- One of two brackets that carry a fold-out solar flap on a satellite's wall. Four flaps, so eight a year, all alike.
- Datum: the hinge axis, horizontal, 12 out from the wall.
- A 5 mm pin turns here, in a dry flanged bush 7 outside.
- Wall: M3 screws 23 and 41 below the axis.
- A fixed solar panel covers the wall from 14 below the axis downward, and leaves only 8 mm between itself and the wall.
- The wall ends 8 below the axis, and leans back at 45° above that.
- A 3 mm dowel, parallel to the axis, 4.5 toward the wall and 8.5 below it, anchors the flap's spring.
- Someone leaning on a corner of the open flap can pull one bracket outward with 450 N.
- Width along the axis: up to 15.

Both screws lie behind the solar panel, so the bracket has to slip into an 8 mm gap. Its foot is 7 thick, with countersunk screws. Just 1 mm above the panel's edge it steps out to the hinge, where an eye of 6.5 radius leaves 3 mm round the bush.

The weakest section is at the upper screw. There 450 N × 23 mm = 10.4 N m meets a foot 15 wide and 7 thick, less the countersink, and gives about 120 MPa. Aluminium 6061-T6 typically yields near 275, but only 240 is guaranteed, so the foot bears twice the load. The gap forbids a thicker foot, so the bracket takes all the width there is: 10 wide, it would reach about 235 MPa and have next to nothing in hand.

The bush's bore is reamed right through, with a lead-in of 0.8 at both ends. The dowel's hole is 2.98, to grip it, and goes through too, so that the same piece can serve on either side. Each bush is pressed in from the flap's outer side, so with a lead-in on one face only, one bracket of each pair would lack it where the bush enters. The profile is milled from a block in two set-ups, and the cross holes follow in a jig. The inside corners where the eye meets the slanted back and the front have a radius of 2 mm, like the one at the step, because no milling cutter can make them sharp.

The part in FreeCAD (millimetres):

```python
"""Flap bracket. x points out of the wall, z up, and y = 0 is the middle of its width.

x and z count from the satellite's centre: the hinge axis lies at x = 277, z = 113, and the wall's face at x = 265.
"""

import math

import FreeCAD as App
import Part
from FreeCAD import Vector

CLEAR = {2: 2.4, 2.5: 2.9, 3: 3.4, 4: 4.5, 5: 5.5, 6: 6.6}
SUNK_HEAD = {3: (6.72, 2), 4: (8.96, 2.5)}  # ISO 10642: head, key
PRESS = 0.02
BORE_LEAD_IN = 0.8
APOTHEM = 265
BELT_Z = 105
DECK_Z = 84
DECK_T = 12
DECK_MID = DECK_Z + DECK_T / 2
PANEL = 198
FLAP_R = 277
FLAP_Z = 113
BRACKET_W, BRACKET_EYE, BRACKET_FOOT, BRACKET_SCREW_Z = 15, 6.5, 7, (72, DECK_MID)
FLAP_DOWEL = Vector(-4.5, 0, -8.5)  # the spring's anchor, from the axis
BUSH_D = 7


def drill(place, out, d, depth):
    """A hole's cutter; out points out of the face at place."""
    return Part.makeCylinder(d / 2, depth, place, -out)


def fitted_bore(place, out, d, depth):
    """A reamed through bore with a lead-in at both mouths."""
    return [
        drill(place, out, d, depth),
        Part.makeCone(d / 2 + BORE_LEAD_IN, d / 2, BORE_LEAD_IN, place, -out),
        Part.makeCone(d / 2 + BORE_LEAD_IN, d / 2, BORE_LEAD_IN, place - out * depth, out),
    ]


def sink(place, out, m, depth):
    """A clearance hole with the 90 degree seat of ISO 10642."""
    head = SUNK_HEAD[m][0]
    return [
        drill(place, out, CLEAR[m], depth),
        Part.makeCone(head / 2, m / 2, (head - m) / 2, place, -out),
    ]


def side_point(x, z):
    """A point of the side view, on the bracket's +y face."""
    return Vector(x, BRACKET_W / 2, z)


def eye_fillet(start, end, eye, r):
    """The inside corner where the line from start to end runs into the eye.

    Gives the arc's end on the line, its middle and its end on the eye.
    """
    along = (end - start).normalize()
    normal = start + along * (eye - start).dot(along) - eye
    reach = normal.Length + r
    normal.normalize()
    back = math.sqrt((BRACKET_EYE + r) ** 2 - reach ** 2)
    centre = eye + normal * reach - along * back
    to_eye = (eye - centre).normalize()
    middle = centre + (to_eye - normal).normalize() * r
    return centre - normal * r, middle, centre + to_eye * r


OUT = Vector(1, 0, 0)
SIDE = Vector(0, 1, 0)

foot, neck = APOTHEM + BRACKET_FOOT, PANEL / 2 + 1
eye = side_point(FLAP_R, FLAP_Z)

wall_bottom = side_point(APOTHEM, BRACKET_SCREW_Z[0] - 5)
foot_bottom = side_point(foot, BRACKET_SCREW_Z[0] - 5)
neck_r = 2
neck_start = side_point(foot, neck - neck_r)
neck_middle = side_point(foot + neck_r * (1 - math.sqrt(0.5)), neck - neck_r * (1 - math.sqrt(0.5)))
neck_end = side_point(foot + neck_r, neck)
front = side_point(FLAP_R - 1, neck)
wall_top = side_point(APOTHEM, BELT_Z - 2)

# the inside corners, where the eye meets back and front
front_line, front_middle, front_eye = eye_fillet(front, side_point(FLAP_R + BRACKET_EYE - 1, FLAP_Z - 3), eye, 2)
back_line, back_middle, back_eye = eye_fillet(wall_top, side_point(FLAP_R - 3, FLAP_Z - 1), eye, 2)

profile = Part.Wire([
    Part.LineSegment(wall_bottom, foot_bottom).toShape(),
    Part.LineSegment(foot_bottom, neck_start).toShape(),
    Part.Arc(neck_start, neck_middle, neck_end).toShape(),
    Part.LineSegment(neck_end, front).toShape(),
    Part.LineSegment(front, front_line).toShape(),
    Part.Arc(front_line, front_middle, front_eye).toShape(),
    Part.Arc(front_eye, side_point(FLAP_R, FLAP_Z + BRACKET_EYE), back_eye).toShape(),
    Part.Arc(back_eye, back_middle, back_line).toShape(),
    Part.LineSegment(back_line, wall_top).toShape(),
    Part.LineSegment(wall_top, wall_bottom).toShape(),
])
bracket = Part.Face(profile).extrude(Vector(0, -BRACKET_W, 0))

cutters = fitted_bore(eye, SIDE, BUSH_D, BRACKET_W)
cutters.append(drill(eye + FLAP_DOWEL, SIDE, 3 - PRESS, BRACKET_W))
for z in BRACKET_SCREW_Z:
    cutters += sink(Vector(foot, 0, z), OUT, 3, BRACKET_FOOT)
for cutter in cutters:
    bracket = bracket.cut(cutter)

result = bracket.removeSplitter()
Part.show(result)
```
